Each side of the laser cutter's frame needs a beam under the gantry's guide rail. In mm, with y from the front and z from the floor, it fits between two 40 x 40 posts whose facing sides are at y = 41.5 and 1,398.5. Its top is at z = 800 and takes a steel strip, 25 wide, for the rail. A sheet bulkhead meets its underside at z = 760.

Its vertical face toward the machine's middle carries the upper bearings of two lift screws. Their M6 screws are at y = 218, 282, 818 and 882, all at z = 780. On the right side, that face also takes the gantry's home switch, with M4 screws at y = 1,079 and 1,097, z = 780. Nobody can reach behind that face later.

The gantry weighs 11 kg; with the head at one end, count all of it on one beam. Two a machine, 600 a year.

The beam must hold a guide rail steady and offer a flat side for bearings. A 40 x 40 mm square tube of S235, 1,357 mm long, fits flush between the posts and gives both faces. It is sawn square, drilled and welded in.

The rail's worst load is the whole gantry at mid length: 11 x 9.81 = 108 N. Even on free ends the 3 mm wall keeps the sag to 108 x 1,357³ / (48 x 210,000 x 96,000) = 0.28 mm. Welded ends and the bulkhead below reduce that.

A 3 mm wall holds only three turns of an M6 thread, and no nut can be placed inside. The holes are therefore made for rivet nuts, 9 mm for M6 and 6 mm for M4, with a light countersink so that the nuts' heads sit flush under the bearings.

All six holes lie at mid height. Turned upside down, the same beam fits the opposite side. On the left the two M4 holes stay empty. One drilling jig then makes both.

CAD program (FreeCAD, mm):

```python
"""Rail beam."""

import FreeCAD as App
import Part
from FreeCAD import Vector

RIGHT = Vector(1, 0, 0)
SIDES = (-1, 1)
DEPTH = 1440
T = 1.5  # the cabinet's sheet skin, outside the posts
TUBE = 40
SPAN = DEPTH - 2 * (T + TUBE)
Y_TRAVEL = 900
HEAD_Y = 550
HEAD_OFFSET = 60
GANTRY_Y = HEAD_Y + HEAD_OFFSET
BEAM_W = 60
Y_HOME = GANTRY_Y + Y_TRAVEL / 2 + BEAM_W / 2 - 2
SENSOR_SLOTS = [side * 9 for side in SIDES]
LIFT_YS = (HEAD_Y - 300, HEAD_Y + 300)
UPPER_SCREW = 32
RIVET_NUT = {4: (6, 10), 5: (7, 11), 6: (9, 13)}  # shank, length as set
RIVET_NUT_HEAD = 0.5
RIVET_NUT_GRIP = 3


def rounded_bar(length, width, height, radius):
    """A bar along Y, centred on the origin, with its long edges rounded."""
    bar = Part.makeBox(width, length, height, Vector(-width / 2, -length / 2, -height / 2))
    return bar.makeFillet(radius, [e for e in bar.Edges if e.BoundBox.YLength > length / 2])


def box_tube(length, width=TUBE, height=TUBE, wall=2):
    outside = rounded_bar(length, width, height, 1.5 * wall)
    inside = rounded_bar(length, width - 2 * wall, height - 2 * wall, wall / 2)
    return outside.cut(inside)


def rivet_nut_seats(d, ys):
    """Lightly countersunk holes through the tube wall on the +X side."""
    shank = RIVET_NUT[d][0] / 2
    floor = -RIVET_NUT_GRIP - 1  # runs on into the hollow of the tube
    section = [(0, 0), (shank + RIVET_NUT_HEAD, 0), (shank, -RIVET_NUT_HEAD), (shank, floor), (0, floor), (0, 0)]
    seats = []
    for y in ys:
        mouth = Vector(TUBE / 2, y, 0)
        profile = Part.makePolygon([mouth + Vector(v, u, 0) for u, v in section])
        seats.append(Part.Face(profile).revolve(mouth, RIGHT, 360))
    return seats


def make_rail_beam():
    """Carries the upper bearings of two lift screws and the Y home switch.

    Its origin is the beam's middle, at y = 720 and z = 780 in the machine. It is drawn as it lies
    on the left, with +X toward the machine's middle; it serves the right side upside down.
    """
    seats = rivet_nut_seats(6, [y + side * UPPER_SCREW - DEPTH / 2 for y in LIFT_YS for side in SIDES])
    seats += rivet_nut_seats(4, [Y_HOME + u - DEPTH / 2 for u in SENSOR_SLOTS])
    return box_tube(SPAN, wall=3).cut(seats)


result = make_rail_beam()
Part.show(result)
```
